- Finger knob for a small rotary potentiometer on a radio transmitter; turns 300°, and its position must be seen at a glance.
- Datum: the knob's foot, z up along the shaft.
- Shaft: 6 mm, split, 18 teeth 0.3 mm deep, top at z 8.5. The knob must not slip on it or work loose.
- A hexagon nut, 9 mm across flats, and the shaft's bush reach up to z 1.6 inside the foot.
- A fixed ring, 14 mm inside, surrounds the foot up to z 0.4.
- The next knob is 34 mm away.
- Bright metallic look; 6,000 a year.

Bright looks and a toothed bore point to moulded ABS, which takes chrome plating well.

The foot is 13.4 mm across, 0.3 mm clear of the ring all round. A recess 10.9 mm wide and 2 mm deep clears the nut, whose corners measure 10.4 mm. Above it the toothed socket runs from z 2 to 8.5. It narrows by about 0.08 mm in radius over that length, so pushing the knob on squeezes the split shaft, and no screw is needed.

The knob is 10.5 mm high, which leaves a 2 mm roof over the shaft. Twenty-four flutes, 0.4 mm deep, give grip. They run along the axis, so the mould opens straight. A groove 1 x 3 mm and 0.3 mm deep in the top is the pointer. The wall round the socket is about 3 mm, so sink marks need watching under the chrome.

The model, in build123d:

```python
"""Knob."""

import math
from build123d import *

DRAFT = 1.0
DOWN = (Align.CENTER, Align.CENTER, Align.MAX)


def sin(degrees):
    return math.sin(math.radians(degrees))


def cos(degrees):
    return math.cos(math.radians(degrees))


def tan(degrees):
    return math.tan(math.radians(degrees))


KNOB_D = 13.4
KNOB_H = 10.5
KNOB_FLUTES = 24
POT_SHAFT = 6
POT_TEETH = 18
POT_TOOTH = 0.3


def outline(corners, inset=0.0, z=0.0):
    """The face inside the rounded corners, drawn in by inset, at height z."""
    if sum(a[0] * b[1] - b[0] * a[1] for a, b in zip(corners, corners[1:] + corners[:1])) < 0:
        corners = corners[::-1]
    points, ends, edges = [Vector(x, y, z) for x, y, _ in corners], [], []
    for k, (*_, r) in enumerate(corners):
        come, go = (points[k] - points[k - 1]).normalized(), (points[(k + 1) % len(points)] - points[k]).normalized()
        turn = math.atan2(come.cross(go).Z, come.dot(go))
        corner = points[k] + Vector(0, 0, 1).cross(come + go) * (inset / (1 + come.dot(go)))
        reach = r and max(r - inset * math.copysign(1, turn), 0.3 * r) * abs(math.tan(turn / 2))
        ends.append((corner - come * reach, come, corner + go * reach))
    for (start, come, end), following in zip(ends, ends[1:] + ends[:1]):
        if (end - start).length > 1e-6:
            edges.append(Edge.make_tangent_arc(start, come, end))
        edges.append(Edge.make_line(end, following[0]))
    return Face(Wire(edges))


def stepped(corners, *levels):
    """A solid through levels (z, inset) of one outline: drafted walls, bevels and steps."""
    return Solid.make_loft([outline(corners, inset, z).outer_wire() for z, inset in levels], ruled=True)


def drafted(corners, z0, z1, draft=DRAFT, inset=0.0):
    """A wall or pad that has its size at z0 and narrows toward z1."""
    return stepped(corners, (z0, inset), (z1, inset + abs(z1 - z0) * tan(draft)))


def turned(profile):
    """A profile of (radius, z), revolved about z."""
    return Solid.revolve(Face(Wire.make_polygon([(r, 0, z) for r, z in profile])), 360, Axis.Z)


def post(d, z0, z1, draft=DRAFT):
    """A round boss or core pin that has its size at z0 and narrows toward z1."""
    return turned([(0, z0), (d / 2, z0), (d / 2 - abs(z1 - z0) * tan(draft), z1), (0, z1)])


def fluted(d, depth, count):
    """The corners of a round outline with straight flutes."""
    return [((d / 2 - depth * (k % 2)) * cos(k * 180 / count), (d / 2 - depth * (k % 2)) * sin(k * 180 / count), 0) for k in range(2 * count)]


with BuildPart() as knob:
    add(post(KNOB_D, 0, 2.8))
    add(drafted(fluted(KNOB_D - 0.4, 0.4, KNOB_FLUTES), 2, KNOB_H - 0.8))
    add(turned([(0, 5), (KNOB_D / 2 - 1, 5), (KNOB_D / 2 - 1, KNOB_H - 0.5), (KNOB_D / 2 - 1.5, KNOB_H), (0, KNOB_H)]))
    add(post(10.9, 0, 2), mode=Mode.SUBTRACT)
    add(drafted(fluted(POT_SHAFT, POT_TOOTH, POT_TEETH), 2, KNOB_H - 2, 0.6), mode=Mode.SUBTRACT)  # its taper pinches the split shaft
    with Locations((0, 3.5, KNOB_H)):  # pointer
        Box(1, 3, 0.3, align=DOWN, mode=Mode.SUBTRACT)

result = knob.part
```
